Working outward from a hinge axis 5.01 mm above its back, this end leg of a folding wooden rule runs to the rule's zero at 228.6 mm, where users push with 5 N while it butts on the next leg; it is marked in 1/16 inch on the face and 1/8 inch on the back. Three 0.76 mm hinge plates with a 5 mm barrel reach 16 mm into it, centred 4.91, 9.53 and 14.15 mm from the seam edge, on 1.7 mm cross pins at 5 and 13.5 mm, and a 1.5 mm locating pin stands in the seam edge at 23 mm. The zero end wears a folded metal cap, 19.05 mm wide, 4.86 mm over its flush faces, 0.61 mm thick with 0.5 mm inside radii and cheeks 7.74 mm long, held by a 2 mm rivet 4.5 mm from the end at mid-width; 20,000 legs are needed a year.

The push makes 5 × 0.229 = 1.14 N m at the hinge. The leg's square end takes it by butting under the barrel, about 3.9 mm below the axis, so some 290 N passes through the plates and pins.

A maple slat, 19.05 × 4.86 mm with the grain lengthwise, is routed and then slotted with a saw. The slots are 0.72 mm wide, 0.04 mm under the plates, and end 0.2 mm beyond them. Cross holes of 1.65 mm grip the pins and leave 1.6 mm of wood to each face. A cove of 2.8 mm radius clears the barrel.

At the zero end both faces are rebated 0.61 mm so that the cap lies flush. The wood bears on the inside of the cap's end, and its nose is bevelled to clear the bends. The cheeks stop 0.2 mm short of the rebates' shoulders, so only the end locates the cap.

The model, in FreeCAD:

```python
"""Near outer leg."""

from math import radians, tan
import FreeCAD as App
import Part
from FreeCAD import Vector

INCH = 25.4
LEG_INCHES = 9
LEG = LEG_INCHES * INCH
WIDTH = 3 / 4 * INCH
PLATE_T = 0.91                          # stock gauge of the two outer brass plates in the rule's middle joint
MID_T = 3.04                            # stock gauge of the plate between them; the leg is as thick as all three
THICK = MID_T + 2 * PLATE_T
ROOM = 0.2                              # between wood and the edges of the brass, so that neither bottoms
FACE_DIVISIONS = 16
BACK_DIVISIONS = 8
V_ANGLE = 60
TICK_DEPTH, LINE_DEPTH = 0.3, 0.2
EDGE_LINE, SEAM_LINE = 6, 2.8           # gauge lines, from the measuring edge and from the seam
TICK_LENGTHS = {1: WIDTH - SEAM_LINE, 2: 7.5, 4: EDGE_LINE, 8: 4.5, 16: 3}
LINES_Y = (0, SEAM_LINE, WIDTH - EDGE_LINE)     # the first one breaks the seam's edge
RIVET_HOLE = 2
EYE_RISE = 0.15                         # of the axis over the face, so that the fold doesn't bind at the hinge
AXIS_Z = THICK + EYE_RISE
COVE_R = 2.8                            # clears the barrel
KNUCKLE_T, KNUCKLE_L = 0.76, 16
SLOT_W, SLOT_LEAD = 0.72, 0.4           # a 21-gauge slitting saw, so that the slots grip the plates, and the lead-in at each mouth
WASHER_L = 3.1
OUTER_PLATES = [WIDTH / 2 + k * (2 * KNUCKLE_T + WASHER_L) for k in (-1, 0, 1)]
CROSS_PIN_D, CROSS_PIN_HEAD = 1.7, 2.3  # hard-drawn wire; a fine straight knurl takes up the drill's scatter
CROSS_PIN_HOLE = CROSS_PIN_D - 0.05     # tight in wood and plates alike, but too little to split the wood
CROSS_PINS = (5, 13.5)                  # from the knuckle's axis
OUTER_LOCATORS = (-23,)
LOCATOR_D = 1.5
LOCATOR_IN = 5.5
LOCATOR_GRIP = 0.1
TIP_L = 5 / 16 * INCH
TIP_T, TIP_BEND_R = 0.61, 0.5
TIP_RIVET = 4.5                         # from the end


def prism(points, direction):
    """Solid swept by a polygon along a vector."""
    return Part.Face(Part.makePolygon([*points, points[0]])).extrude(direction)


def tick_length(k, divisions):
    """Length of the k-th mark after a whole inch."""
    return next(length for part, length in TICK_LENGTHS.items() if k * part % divisions == 0)


def vee(depth, at):
    """Section of an engraved line under a face at height 0."""
    half = depth * tan(radians(V_ANGLE / 2))
    return [(at - half, 0), (at, -depth), (at + half, 0)]


def ticks(divisions):
    """The marks along a leg's measuring edge, under a face at z = 0."""
    grooves = []
    for k in range(1, LEG_INCHES * divisions):
        section = [Vector(x, WIDTH, z) for x, z in vee(TICK_DEPTH, -k * INCH / divisions)]
        grooves.append(prism(section, Vector(0, -tick_length(k, divisions), 0)))
    return Part.makeCompound(grooves)


def slat():
    """A leg's slat, graduated on both faces; the seam is at y = 0."""
    lines = Part.makeCompound([
        prism([Vector(0, y, z) for y, z in vee(LINE_DEPTH, at)], Vector(-LEG, 0, 0))
        for at in LINES_Y
    ])
    up = Vector(0, 0, 1)
    return (
        Part.makeBox(LEG, WIDTH, THICK, Vector(-LEG, 0, 0))
        .cut(lines.translated(up * THICK))
        .cut(lines.mirror(Vector(), up))
        .cut(ticks(FACE_DIVISIONS).translated(up * THICK))
        .cut(ticks(BACK_DIVISIONS).mirror(Vector(), up))
    )


# tip: rebates for the plate, and the rivet's hole
ease = TIP_BEND_R / tan(radians(V_ANGLE / 2))       # the nose clears the tip's bends
rebate = [(TIP_L, 0), (TIP_L, TIP_T), (TIP_T + TIP_BEND_R, TIP_T), (TIP_T, TIP_T + ease)]
outline = [(0, 0), *rebate, *[(x, THICK - z) for x, z in rebate[::-1]], (0, THICK)]
tip = prism([Vector(x - LEG, 0, z) for x, z in outline], Vector(0, WIDTH, 0))
rivet = Part.makeCylinder(RIVET_HOLE / 2, THICK, Vector(TIP_RIVET - LEG, WIDTH / 2, 0))

# knuckle end: cove and slots
cove = Part.makeCylinder(COVE_R, WIDTH, Vector(0, 0, AXIS_Z), Vector(0, 1, 0))
flank, floor = SLOT_W / 2, KNUCKLE_L + ROOM
slots = Part.makeCompound([
    prism([
        Vector(0, y - flank - SLOT_LEAD, 0),
        Vector(-SLOT_LEAD, y - flank, 0),
        Vector(-floor, y - flank, 0),
        Vector(-floor, y + flank, 0),
        Vector(0, y + flank, 0),
    ], Vector(0, 0, THICK))
    for y in OUTER_PLATES
])

# the hole in the seam edge, tight on the locating pin
locators = Part.makeCompound([
    Part.makeCylinder((LOCATOR_D - LOCATOR_GRIP) / 2, LOCATOR_IN, Vector(x, 0, THICK / 2), Vector(0, 1, 0))
    for x in OUTER_LOCATORS
])

leg = slat().cut(tip).cut(rivet).cut(cove).cut(slots).cut(locators)

# cross pins, headed at the measuring edge
for x in CROSS_PINS:
    head, inward = Vector(-x, WIDTH, THICK / 2), Vector(0, -1, 0)
    leg = leg.cut(Part.makeCylinder(CROSS_PIN_HOLE / 2, WIDTH, head, inward))
    leg = leg.cut(Part.makeCone(CROSS_PIN_HEAD / 2, 0, CROSS_PIN_HEAD / 2, head, inward))

result = leg.removeSplitter().mirror(Vector(), Vector(0, 1, 0))
Part.show(result)
```
